An ultrasonic fog maker needs a steady depth of disinfectant, though the tank around it empties. This vessel provides it. 300 a year.

Datum: centre of the lid's underside; y to the rear.
- It hangs from four 12 mm rods at (±52, 47) and (±52, −83), with M4 threads in their ends, 153 mm below the datum.
- It passes through a 168 × 212 mm opening, centred.
- The full tank's liquid stands 170 mm below the datum; overfilled, it rises to 141 mm below before it runs off.
- Fog unit: 100 × 66 × 30 mm, 0.72 kg, centred at (0, 0), with M4 threads at (±40, 0) underneath. Its discs lie 28 mm above its base and need 30 to 45 mm of liquid, with 80 mm free above.
- A pump sends 4 L/min up a hose at (16, 82) to an elbow with an M12 nipple, 18 mm from hose axis to wall. The feed must enter below the surface.
- It also holds a drain valve (M12) and a float switch (M8).
- Liquid: peroxide or hypochlorous acid.

While the pump runs, overflow holes hold the level without any control. One 16 mm hole in each side wall has its lower edge 61 mm above the base, which keeps 30 mm over the discs. At full pump flow the level rises to about 43 mm over them, still inside the limit. When the pump stops, the liquid runs back down the hose to the feed, about 25 mm above the base and 6 mm below the discs. The float switch must therefore cut off the fog unit before the discs run dry.

The vessel is 140 × 164 × 150 mm, centred at y −18. That leaves room for the hose behind it and lets it pass the tank's opening. About 82 mm stay free between the highest level and the lid.

I rotomould it in HDPE, 3 mm thick with 10 mm outer radii. The liquids do not attack it, there are no welds to leak, and the tool suits 300 a year. The top is routed open to 118 × 146 mm, just clear of the rods. The rods' screws pass through the floor. The feed's 12.2 mm hole sits 25 mm up the rear wall, well under the surface. Valve and float share the front of the floor, where the fog unit leaves space.

CAD program (CadQuery, mm):

```python
"""Basin. z = 0 is the underside of its floor, 156 mm below the datum; x and y are measured from the datum."""

import cadquery as cq

CLEAR = {3: 3.4, 4: 4.5, 5: 5.5, 6: 6.6}  # clearance holes by thread
BASIN = (140, 164, 150)
BASIN_Y = -18
BASIN_R = 10
BASIN_WALL = 3
BASIN_OPEN = (118, 146, 6)
HANGER_PITCH = (104, 130)
OVERFLOW_D = 16
OVERFLOW_UP = 69
ATOMISER_PITCH = 80
VALVE_AT = (20, -76)
BASIN_FLOAT_AT = (-20, -76)
NIPPLE_D = 12
FLOAT_STEM_D = 8
HOSE_AT = (16, 82)
ELBOW_UP = 25
CORNERS = ((1, 1), (-1, 1), (-1, -1), (1, -1))


def four(x, y, about=(0, 0)):
    return [(about[0] + sx * x, about[1] + sy * y) for sx, sy in CORNERS]


def pair(x, y):
    return [(x, y), (-x, y)]


HANGER_HOLES = four(HANGER_PITCH[0] / 2, HANGER_PITCH[1] / 2, (0, BASIN_Y))
ATOMISER_HOLES = pair(ATOMISER_PITCH / 2, 0)

BASIN_BORES = [(HANGER_HOLES + ATOMISER_HOLES, CLEAR[4]), ([VALVE_AT], NIPPLE_D + 0.2), ([BASIN_FLOAT_AT], FLOAT_STEM_D + 0.2)]


def basin_body(off=0):
    return (
        cq.Workplane("XY", origin=(0, BASIN_Y, off))
        .box(*(v - 2 * off for v in BASIN), centered=(True, True, False))
        .edges()
        .fillet(BASIN_R - off)
    )


opening = (
    cq.Workplane("XY", origin=(0, BASIN_Y, BASIN[2] - BASIN_R))
    .rect(*BASIN_OPEN[:2])
    .extrude(BASIN_R)
    .edges("|Z")
    .fillet(BASIN_OPEN[2])
)
basin = basin_body().cut(basin_body(BASIN_WALL)).cut(opening)

for points, d in BASIN_BORES:
    basin = basin.cut(cq.Workplane("XY").pushPoints(points).circle(d / 2).extrude(BASIN_R))

elbow = (
    cq.Workplane("XZ", origin=(HOSE_AT[0], BASIN_Y + BASIN[1] / 2, ELBOW_UP))
    .circle((NIPPLE_D + 0.2) / 2)
    .extrude(2 * BASIN_WALL)
)
# they keep 30 mm over the discs, and 43 at the pump's 4 L/min
overflows = (
    cq.Workplane("YZ", origin=(0, BASIN_Y, OVERFLOW_UP))
    .circle(OVERFLOW_D / 2)
    .extrude(BASIN[0] / 2, both=True)
)

result = basin.cut(elbow).cut(overflows)
```
